The elbow of a painting robot is a purged room full of motors, and fitters must get in through its side. This is the cover for that opening.

- Housing rim: flat, with an outer edge about 440 by 270 mm, straight at the front and well rounded at the back. The opening inside it is about 395 by 224 mm.
- The rim has a step along the opening for a 3 mm sponge gasket, which is to be squeezed to 2 mm with the cover metal to metal on the rim.
- Motor cables bow out of the opening by up to 15 mm in its middle.
- Inside pressure: slightly above the booth's, at least 50 Pa. It must not leak noticeably.
- Outside: paint mist and solvent wiping, so no ledges or sharp corners.
- The arm swings near other equipment, so the cover should stay low.
- One on each robot, 400 a year.

A flat sheet would press on the cables, so the cover has to be domed. Pressing a dome needs a costly tool for 400 a year; a sand casting in A356 needs only a pattern, and gives a stiff rim as well.

The crown rises 26 mm and is about 5 mm thick, which leaves 21 mm inside for the cables. Its sides lean in gradually and the corners are large, so paint wipes off and the pattern draws easily. Left square, the flange's top edge and the foot of the crown would catch paint and the cloth, so both are rounded to 3 mm. At the foot the round stops just short of the screws' spot faces.

The rim flange is 7 mm thick and is faced flat after casting. Pressure is no load here. What matters is that the gasket stays evenly squeezed, so I place eleven M6 screws round the edge, never more than 125 mm apart. Each hole is spot-faced 1 mm deep, because a rough cast surface would tilt the screw head.

CAD program (CadQuery, mm):

```python
"""Elbow lid."""

import math
import cadquery as cq

CLEARANCE = {3: 3.4, 4: 4.5, 5: 5.5, 6: 6.6, 8: 9, 10: 11, 12: 13.5, 16: 17.5, 20: 22}
COUNTERBORE = {3: 6, 4: 7.5, 5: 9.5, 6: 11, 8: 14, 10: 17, 12: 20, 16: 26}
DRAFT = 1.5
SLOPE = math.tan(math.radians(DRAFT))
Z = cq.Vector(0, 0, 1)


def and_below(half):
    """The upper half of an outline or pattern, and its mirror image."""
    return half + [(u, -v, *rest) for u, v, *rest in half[::-1] if v]


ELBOW_LID = and_below([(233, 106, 24), (112, 134, 194), (-206, 134, 130)])
ELBOW_LID_SCREWS = and_below([(222, 45), (190, 105), (70, 123), (-55, 123), (-165, 83), (-195, 0)])
LID_FLANGE = 6
LID_HEIGHT = 26
LID_WALL = 5
LID_ROUND = 3  # lets paint and the cloth slide off


def rounded(corners, inset, z):
    """The outline at height z inside corners (u, v, radius), listed anticlockwise, drawn in by inset."""
    points, arcs = [cq.Vector(u, v, z) for u, v, _ in corners], []
    for k, corner in enumerate(corners):
        come = (points[k] - points[k - 1]).normalized()
        go = (points[(k + 1) % len(points)] - points[k]).normalized()
        turn = come.getAngle(go)
        inward = Z.cross(come + go).normalized()
        tip = points[k] + inward * (inset / math.cos(turn / 2))
        radius = corner[2] - inset
        reach = radius * math.tan(turn / 2)
        arcs.append((tip - come * reach, tip + inward * (radius / math.cos(turn / 2) - radius), tip + go * reach))

    edges = []
    for (start, middle, end), following in zip(arcs, arcs[1:] + arcs[:1]):
        edges.append(cq.Edge.makeThreePointArc(start, middle, end))
        edges.append(cq.Edge.makeLine(end, following[0]))
    return cq.Wire.assembleEdges(edges)


def drafted(corners, stations, parting):
    """The outline carried through the stations, drawing in by the draft away from the parting."""
    wires = [rounded(corners, SLOPE * abs(s - parting), s) for s in stations]
    return cq.Workplane(obj=cq.Solid.makeLoft(wires, True))


def lid_crown(rows):
    """rows: height, and how far the outline has drawn in."""
    corners = [(u, v, max(r, 62)) for u, v, r in ELBOW_LID]
    return cq.Workplane(obj=cq.Solid.makeLoft([rounded(corners, drawn, z) for z, drawn in rows]))


def elbow_lid_room():
    return lid_crown([(-4, 24), (8, 27), (17, 37), (LID_HEIGHT - LID_WALL, 57)])


def elbow_lid_body():
    return (
        drafted(ELBOW_LID, (0, LID_FLANGE + 1), -3)
        .union(lid_crown([(LID_FLANGE, 19), (15, 24), (22, 35), (LID_HEIGHT, 56)]))
        .faces("|Z")
        .faces(">Z[1]")  # between the outer edge and the crown's foot
        .edges()
        .fillet(LID_ROUND)
    )


lid = elbow_lid_body().cut(elbow_lid_room())

# clearance holes with sunk heads, cut from 0.5 above the flange
result = (
    lid.copyWorkplane(cq.Workplane("XY", origin=(0, 0, LID_FLANGE + 1 + 0.5)))
    .pushPoints(ELBOW_LID_SCREWS)
    .cboreHole(CLEARANCE[6], COUNTERBORE[6], 1 + 0.5)
)
```
